- A pulley that stands still at a robot's shoulder, so that the belt round it turns the elbow. z = 0 is the underside of its teeth.
- Belt: 8 mm pitch, 30 mm wide; 50 teeth.
- It sits on a 25 mm tube that ends at z 54. Two opposite keys, 6 mm wide and 22 mm long, stand 1.8 mm proud of the tube and set the angle. A taper clamp, 47 mm outside and 22 mm long, good for 200 N m, grips tube and pulley at the tube's end.
- A turning hub, 62 mm wide, reaches up to z 9. A shim on the tube, its top at z 10, carries the pulley.
- A 12 mm stop pin is pressed in 47 mm from the axis, in line with the two keys.
- Load: 130 N m peak. 40 a year.

At 130 N m and a pitch radius of 63.7 mm, the belt pulls with 2.0 kN. The clamp holds 200 N m by itself, and the keys give the angle and back it up.

The pulley is turned from 6061-T6 bar, with the grooves milled and both keyways broached in one pass. Its rim is 32 mm high, 2 mm more than the belt. Below, a recess 108 mm wide and 10 mm deep lets the hub turn inside the rim. The rim keeps 5.4 mm under the grooves.

The web is 22 mm thick, as long as the keys. Above it a boss surrounds the clamp with a 9.5 mm wall, because a taper clamp pushes outward. Nine holes of 20 mm take mass out of the web. The tenth place on that ring stays solid and holds the stop pin in the full 22 mm.

The model, in build123d:

```python
"""Shoulder pulley."""

import math
from build123d import *

PRESS = 0.02  # a pressed pin or bearing ring is this much over its bore
LEAD_IN = 0.5
PITCH_LINE = {5: 0.57, 8: 0.69}
GROOVE = {5: (2.2, 1.6, 0.5), 8: (3.6, 2.6, 0.8)}  # a pulley's grooves, by belt pitch: depth, root radius, tip radius
MOTOR_PITCH = 5
ARM_PITCH = 8
ARM_PULLEY_W = 32
STOP_D = 12
TUBE_D = 25
HUB_TOP = 51
TUBE_SHIM_T = 1
SHOULDER_STOP_R = 47
SHOULDER_RIM_D = 108
SHOULDER_BOSS_D = 66
ARM_TEETH = (50, 25)
ARM_PULLEY_Z = 42  # underside of the teeth above each link's underside
BUSH_D, BUSH_L, TUBE_KEY, TUBE_KEY_DEEP = 47, 22, (22, 6, 4), 2.2
SHOULDER_WEB_Z = HUB_TOP + TUBE_SHIM_T
KEYWAY_SPAN = TUBE_D + 2 * (TUBE_KEY[2] - TUBE_KEY_DEEP + 0.1)
FACES = {"+Z": (0, 0, 1), "-Z": (0, 0, -1), "+Y": (0, 1, 0), "-Y": (0, -1, 0), "+X": (1, 0, 0), "-X": (-1, 0, 0)}
DOWNWARD = (Align.CENTER, Align.CENTER, Align.MAX)
CENTRE = [(0, 0)]


def on(face, at, spots=CENTRE):
    """Places on a face, z pointing out of it. Spots are (x, y), (x, z) or (y, z)."""
    point = {"Z": lambda u, v: (u, v, at), "Y": lambda u, v: (u, at, v), "X": lambda u, v: (at, u, v)}[face[1]]
    return [Location(Plane(point(*s), x_dir=(0, 1, 0) if face[1] == "X" else (1, 0, 0), z_dir=FACES[face])) for s in spots]


def polar(r, angle, centre=(0, 0)):
    return centre[0] + r * math.cos(math.radians(angle)), centre[1] + r * math.sin(math.radians(angle))


def level(z):
    return Plane.XY.offset(z)


def corners(sketch, spots):
    """The sketch's vertices nearest to the spots."""
    return [sketch.vertices().sort_by_distance(s)[0] for s in spots]


def bore(places, d, depth, lead=0):
    with Locations(*places):
        Cylinder(d / 2, depth, align=DOWNWARD, mode=Mode.SUBTRACT)
        if lead:
            Cone(d / 2, d / 2 + lead, lead, align=DOWNWARD, mode=Mode.SUBTRACT)


def turned(profile, lead=LEAD_IN):
    """Revolves (diameter, z) corners about z, with a lead-in chamfer on every outside edge."""
    points = [(d / 2, z) for d, z in profile]
    sense = sum(a[0] * b[1] - b[0] * a[1] for a, b in zip(points, points[1:] + points[:1]))
    with BuildSketch() as section:
        Polygon(*(points if sense > 0 else points[::-1]), align=None)
        outside = [b for a, b, c in zip(points[-1:] + points, points, points[1:] + points[:1])
                   if b[0] and sense * ((b[0] - a[0]) * (c[1] - b[1]) - (b[1] - a[1]) * (c[0] - b[0])) > 0
                   and min(math.dist(a, b), math.dist(b, c)) > 2 * lead]
        if lead and outside:
            chamfer(corners(section, outside), lead)
    revolve(Plane.XZ * section.sketch, Axis.Z)


def tip_d(teeth, pitch=MOTOR_PITCH):
    return round(teeth * pitch / math.pi - 2 * PITCH_LINE[pitch], 2)


def third_corner(a, b, from_a, from_b):
    """The point at these distances from a and b, on the right of the way from a to b."""
    span = math.dist(a, b)
    return polar(from_a, math.degrees(math.atan2(b[1] - a[1], b[0] - a[0]) - math.acos((from_a ** 2 + span ** 2 - from_b ** 2) / (2 * from_a * span))), a)


def groove_centres(teeth, pitch):
    """Of a groove's root arc, which lies on +x, and of the arc that rounds the tooth's tip beside it."""
    (deep, root, tip), r = GROOVE[pitch], tip_d(teeth, pitch) / 2
    hollow = (r - deep + root, 0)
    return Vector(hollow), Vector(third_corner(hollow, (0, 0), root + tip, r - tip + 0.01))


def belt_grooves(teeth, z, width, pitch=MOTOR_PITCH):
    (_, root, tip), (hollow, crest) = GROOVE[pitch], groove_centres(teeth, pitch)
    flank, rim = hollow + (crest - hollow).normalized() * root, crest + crest.normalized() * tip
    with BuildSketch(level(z)) as section:
        with BuildLine():
            RadiusArc(hollow - (root, 0), flank, root)
            RadiusArc(flank, rim, -tip)
            Polyline(rim, rim + (1, 0), (rim.X + 1, 0))
            mirror(about=Plane.XZ)
        make_face()
    groove = extrude(section.sketch, width, dir=(0, 0, 1), mode=Mode.PRIVATE)
    with PolarLocations(0, teeth):
        add(groove, mode=Mode.SUBTRACT)


d, low, high = tip_d(ARM_TEETH[0], ARM_PITCH), SHOULDER_WEB_Z - ARM_PULLEY_Z, ARM_PULLEY_W
with BuildPart() as pulley:
    turned([(SHOULDER_RIM_D, 0), (d, 0), (d, high), (SHOULDER_BOSS_D, high), (SHOULDER_BOSS_D, high + BUSH_L), (BUSH_D, high + BUSH_L), (BUSH_D, high),
            (TUBE_D, high), (TUBE_D, low), (SHOULDER_RIM_D, low)], 0.3)
    belt_grooves(ARM_TEETH[0], 0, ARM_PULLEY_W, ARM_PITCH)
    with BuildSketch(level(low)):
        Rectangle(KEYWAY_SPAN, TUBE_KEY[1])
    extrude(amount=high - low, mode=Mode.SUBTRACT)
    bore(on("+Z", high, [polar(43.5, a) for a in range(-144, 145, 36)]), 20, high - low)
    bore(on("+Z", high, [polar(SHOULDER_STOP_R, 180)]), STOP_D - PRESS, high - low)

result = pulley.part
```
